Where a ladder passes the top of a gantry's beam, each ladder upright has a second upright beside it to hold on to, and this part joins the two so that they bend as one frame. Both uprights are 40 mm square tubes with 4 mm corner radii, and their centres are 165 mm apart. Three joints a side lie at heights of 3,350, 3,830 and 4,180 mm, and the uprights meet again at 4,800 mm. When somebody pulls with 450 N at the top, the most loaded joint passes about 1.3 kN of shear from one upright to the other. The hall is dry but dusty. Each gantry takes six, which makes 180 a year.

The gap between the uprights is 165 − 40 = 125 mm, so the tie is a straight piece of that length with square ends, sawn and welded in.

I use 25 mm square tube with a 2 mm wall. On a 40 mm face it leaves 7.5 mm on each side, of which 3.5 mm is still flat before the corner radius begins. That gives a fillet weld room all round.

The shear of 1.3 kN bends the tie in an S, with its moment greatest at the welds: 1.3 kN × 62.5 mm = 81 N m. On a section modulus of about 1,190 mm³ that is 68 MPa, low enough for S235 beside a weld. The tie needs no holes, and the uprights close its ends.

The part in CadQuery (millimetres):

```python
"""Grab tie."""

import cadquery as cq

POST = 40
RUNG = 25
TUBE_T = 2
GRAB_X = 3025
LADDER_X = 3190
w = RUNG
length = LADDER_X - GRAB_X - POST
wall = TUBE_T

bore = (
    cq.Workplane("XY")
    .rect(w - 2 * wall, w - 2 * wall)
    .extrude(length)
    .edges("|Z")
    .fillet(wall)
)

result = (
    cq.Workplane("XY")
    .rect(w, w)
    .extrude(length)
    .edges("|Z")
    .fillet(2 * wall)
    .cut(bore)
)
```
